- Last and longest tube of a motorcycle exhaust header; it carries the sensor, a sampling port and three spring hooks.
- Datum: centre of its outlet end; z runs into the pipe, against the gas.
- Outlet end: square to z, butts on a sleeve 57.15 mm outside, 54.11 mm bore.
- Upstream end: centre (−73, 0, 233), the tube leaving along (−0.985, 0, −0.174); butts on a tube 57.15 mm outside, 53.95 mm bore.
- Sensor boss, 25 mm across, M18 thread: its axis meets the outside at (−3, −21.6, 107.3), pointing along (−0.67, −0.44, 0.60).
- Sampling boss, 22 mm across, M10 thread: at (−22, 9.8, 64.6), square to the tube.
- Hook feet lie straight along the tube from z = 19 to 28 mm; each hook is pulled with 100 N toward the outlet.
- Gas at 850 °C and 0.5 bar.
- 6,000 a year.

Both ends butt on 57.15 mm pieces, so I use welded 304 tube of that size with a 1.6 mm wall, which matches the upstream bore. It is bent over a mandrel.

The ends differ in direction by 100°. A single 100° bend at 80 mm radius lands 94 mm to the side, where 73 mm is wanted. A 62 mm radius would fit, but it thins the outside of the bend to 1.1 mm. So I keep 80 mm and first kick the tube 14° the other way, then turn it back through 114°; there the wall stays near 1.18 mm.

The first straight is 32 mm long, so the hooks' feet lie flat. The 87 mm straight between the bends takes both holes. The sampling boss's foot runs 4 mm on to the 14° bend, where the wall has curved away by only about 0.1 mm. The holes are drilled along the boss axes at 20 and 11.5 mm, wider than the threads, so that a tap run through the welded boss doesn't touch the tube. A 5 mm straight ends the pipe at the seam.

CAD program (CadQuery, mm):

```python
"""Tail pipe."""

import math

import cadquery as cq

TUBE_D = 57.15
TUBE_R = TUBE_D / 2
WALL = 1.6
EDGE_BREAK = 0.3  # on each sawn tube end; the welds' raised beads are left off
WIDE_BEND = 80  # centre-line radius
TAIL = [(32, 0, 14, WIDE_BEND), (87, 180, 114, WIDE_BEND), (5, 0, 0, 0)]
SENSOR_AT, SENSOR_ROUND = 53, -131
SENSOR_CANT, SENSOR_LEAN = -20, 25  # across and along the tube: the sensor and its socket pass under the header's first tube, the one at the engine
SAMPLE_AT, SAMPLE_ROUND = 7, 160
SENSOR_HOLE, SAMPLE_HOLE = 20, 11.5  # in the tube


def turned(axis, angle):
    return cq.Location(cq.Vector(0, 0, 0), cq.Vector(*axis), angle)


def position(place):
    return cq.Vector(*place.toTuple()[0])


def swing(angle, radius):
    """From the start of a bend to its end: the tube runs along z and bends toward x."""
    return cq.Location(cq.Vector(radius, 0, 0)) * turned((0, 1, 0), angle) * cq.Location(cq.Vector(-radius, 0, 0))


def follow(rows):
    """The centre line of a tube section, and the place where it ends."""
    at, edges = cq.Location(), []
    for feed, turn, angle, radius in rows:
        start, at = at, at * cq.Location(cq.Vector(0, 0, feed)) * turned((0, 0, 1), turn)
        if feed:
            edges.append(cq.Edge.makeLine(position(start), position(at)))
        if angle:
            edges.append(cq.Edge.makeThreePointArc(*[position(at * swing(angle * k / 2, radius)) for k in range(3)]))
            at = at * swing(angle, radius)
    return cq.Wire.assembleEdges(edges), at


def on_tube(along, around):
    """A place on a straight tube: z points out of it, x along it."""
    return turned((0, 0, 1), around) * cq.Plane((TUBE_R, 0, along), (0, 0, 1), (1, 0, 0)).location


SENSOR_PORT = (
    follow(TAIL[:1])[1]
    * on_tube(SENSOR_AT, SENSOR_ROUND)
    * turned((1, 0, 0), SENSOR_CANT)
    * turned((0, 1, 0), SENSOR_LEAN)
)
SAMPLE_PORT = follow(TAIL[:1])[1] * on_tube(SAMPLE_AT, SAMPLE_ROUND)


def bent_tube(rows):
    path = follow(rows)[0]
    tube = cq.Workplane("XY").circle(TUBE_R).circle(TUBE_R - WALL).sweep(path, transition="transformed")
    # the outer edge of each end
    return (
        tube.faces("%PLANE")
        .edges()
        .filter(lambda e: e.Length() > 2 * math.pi * (TUBE_R - WALL / 2))
        .chamfer(EDGE_BREAK)
    )


tail = bent_tube(TAIL)
for port, d in ((SENSOR_PORT, SENSOR_HOLE), (SAMPLE_PORT, SAMPLE_HOLE)):
    tail = tail.cut(cq.Workplane(cq.Plane(port)).circle(d / 2).extrude(d, both=True))

result = tail
```
